- 1,600 a year: the sliding jaw that carries a finger on a small gripper.
- Datum: inner face, midway between the guide rods; y outwards, z up.
- Slides 4.1 mm on two hardened rods, 4 m6, along y at x ±6.5, z 0. Grease must reach them in place.
- Driven by a dowel, 2 m6 × 8, along x at y 2, z 0; up to 71 N at 45°.
- The dowel runs in a cam wing 3.7 mm thick. Closed, the wing reaches y 8.3 below z −3, sloping back to y 1.9 at z 3.3. It rises as the jaw opens.
- Closed, a screw hexagon, 6.35 mm over corners, is centred at y −3.25, z 4.3 to 6.3.
- Fixed base at z −6; fixed web at y −0.25 when closed, its root sloping 2 mm at 45°.
- Finger: 6 mm tongue; seats at y 13 and z 8; M3 screws 4 deep, in the end at z ±3 or on top at y 9. Up to 50 N, 29 mm above the rods.

This piece is its own bearing, so it is milled from 16MnCr5, case-hardened and then ground in the guide bores and finger groove. The bores are 4.02 mm, a close running fit over the 14 mm length. One is 0.1 mm wider across, so the rods' pitch cannot bind it.

A pocket 4 mm wide gives the wing 0.15 mm a side. Its floor leans 30°, which leaves metal for the end threads where the wing is shallow. The dowel sits 2 mm deep in each cheek: 71 N / (2 × 2 × 2 mm²) is about 9 MPa. It enters through a side hole that crosses the rod bore, and the same hole later takes grease.

A notch 2 mm deep in the inner face clears the hexagon, which would otherwise pass the closed jaw by under 0.1 mm. A 2 mm chamfer at the bottom clears the web's root. The finger groove is 6 H8, 1 mm deep, over the top and down the end.

CAD program (CadQuery, mm):

```python
"""Jaw."""

import math
import cadquery as cq

WIDTH = 20
EDGE = 0.2  # edge break
LEAD_IN = 0.3  # chamfer at the mouth of a fit
M3 = 3
M3_SINK = 3.4
BASE_H = 12
ROD_SEAT, ROD_PITCH, ROD_Z = 4, 13, 18
ROD_BORE = ROD_SEAT + 0.02  # 4 E6 in the jaw, the running fit on an m6 dowel
BORE_RELIEF = 0.1  # each jaw's second bore is this much wider across, and takes up errors of the rods' pitch
ROD_XS = (ROD_PITCH / 2, -ROD_PITCH / 2)
JAW_L, JAW_ABOVE, JAW_GAP = 14, 9, 0.3
JAW_BELOW = ROD_Z - BASE_H - JAW_GAP
JAW_NOSE, JAW_HEEL = 2.5, 2  # chamfers: outside at the top, inside at the bottom
GROOVE_W, GROOVE_DEPTH = 6 + 0.01, 1  # locates the finger; 6 H8, drawn in the middle of its band
END_SEAT, TOP_SEAT = JAW_L - GROOVE_DEPTH, JAW_ABOVE - GROOVE_DEPTH
FINGER_PITCH, FINGER_BACK, FINGER_THREAD = 6, 4, 4
FINGER_Y = END_SEAT - FINGER_BACK
FINGER_TAP = FINGER_THREAD + 0.5
NOTCH_DEPTH = 2  # in the inner face, as wide as the groove
NOTCH_Z = 5  # centre of its round end
POCKET_W, POCKET_LEAN = 4, 30  # for the cam's wing
PIN_SEAT_D, PIN_Y = 2, 2
PIN_WAY_D, PIN_SINK_D = 2.1, 2.3  # the pin passes freely as far as the rod bore


def channel(width, depth):
    """The section of an open channel with broken edges, from its floor up."""
    flank = [(width / 2, 0), (width / 2, depth - EDGE), (width / 2 + 2 * EDGE, depth + EDGE)]
    return flank + [(-x, h) for x, h in reversed(flank)]


def jaw_outline():
    """The jaw's side in y and z, anticlockwise."""
    return [(JAW_HEEL, -JAW_BELOW), (JAW_L, -JAW_BELOW), (JAW_L, JAW_ABOVE - JAW_NOSE),
            (JAW_L - JAW_NOSE, JAW_ABOVE), (0, JAW_ABOVE), (0, JAW_HEEL - JAW_BELOW)]


def pocket_floor(z):
    """The y of the pocket's leaning floor at height z in the jaw."""
    return NOTCH_DEPTH + (TOP_SEAT - z) * math.tan(math.radians(POCKET_LEAN))


jaw = (
    cq.Workplane("YZ")
    .polyline(jaw_outline()).close()
    .extrude(WIDTH / 2, both=True)
    .edges("(>Y and <Z) or (<Y and >Z)").chamfer(EDGE)
    .faces("|X").edges().chamfer(EDGE)
)

# Finger groove over the top and down the end, with broken edges
for seat in (cq.Workplane("XZ", origin=(0, 0, TOP_SEAT)), cq.Workplane("XY", origin=(0, END_SEAT, 0))):
    jaw = jaw.cut(seat.polyline(channel(GROOVE_W, GROOVE_DEPTH)).close().extrude(JAW_L, both=True))

# Notch in the inner face
notch = (
    cq.Workplane("XZ")
    .center(0, JAW_ABOVE)
    .slot2D(2 * (JAW_ABOVE - NOTCH_Z) + GROOVE_W, GROOVE_W, 90)
    .extrude(-NOTCH_DEPTH)
)
jaw = jaw.cut(notch)

# Pocket for the cam's wing
pocket = (
    cq.Workplane("YZ")
    .polyline([(0, -JAW_BELOW), (pocket_floor(-JAW_BELOW), -JAW_BELOW), (pocket_floor(JAW_ABOVE), JAW_ABOVE), (0, JAW_ABOVE)])
    .close()
    .extrude(POCKET_W / 2, both=True)
)
jaw = jaw.cut(pocket)

# Guide bores: the first guides the jaw, the second only keeps it from turning
jaw = (
    jaw.copyWorkplane(cq.Workplane("XZ"))
    .pushPoints([(x, 0) for x in ROD_XS])
    .cskHole(ROD_BORE, ROD_BORE + 2 * LEAD_IN, 90, JAW_L)
    .copyWorkplane(cq.Workplane("ZX", origin=(0, JAW_L, 0)))
    .pushPoints([(0, x) for x in ROD_XS])
    .cskHole(ROD_BORE, ROD_BORE + 2 * LEAD_IN, 90, JAW_L)
)
relief = (
    cq.Workplane("XZ")
    .center(ROD_XS[1], 0)
    .slot2D(BORE_RELIEF + ROD_BORE, ROD_BORE)
    .extrude(-JAW_L)
)
jaw = jaw.cut(relief)

# The pin's seat between the guide bores, and its way in from either side
jaw = (
    jaw.copyWorkplane(cq.Workplane("YZ", origin=(WIDTH / 2, PIN_Y, 0)))
    .pushPoints([(0, 0)])
    .hole(PIN_SEAT_D)
)
for side in (cq.Workplane("YZ", origin=(WIDTH / 2, PIN_Y, 0)), cq.Workplane("ZY", origin=(-WIDTH / 2, PIN_Y, 0))):
    jaw = (
        jaw.copyWorkplane(side)
        .pushPoints([(0, 0)])
        .cskHole(PIN_WAY_D, PIN_SINK_D, 90, (WIDTH - ROD_PITCH) / 2)
    )

# Finger threads, M3 to ISO 261. Both end threads run through into the pocket, and the top thread opens into the upper one.
# A finger is held by the end pair or by the top thread, FINGER_THREAD deep; with all three the top screw goes only 3.3 deep, to stay clear of the upper end screw.
jaw = (
    jaw.copyWorkplane(cq.Workplane("ZX", origin=(0, END_SEAT, 0)))
    .pushPoints([(way * FINGER_PITCH / 2, 0) for way in (1, -1)])
    .cskHole(M3, M3_SINK, 90, END_SEAT - NOTCH_DEPTH)
    .copyWorkplane(cq.Workplane("XY", origin=(0, FINGER_Y, TOP_SEAT)))
    .pushPoints([(0, 0)])
    .cskHole(M3, M3_SINK, 90, FINGER_TAP)
)

result = jaw
```
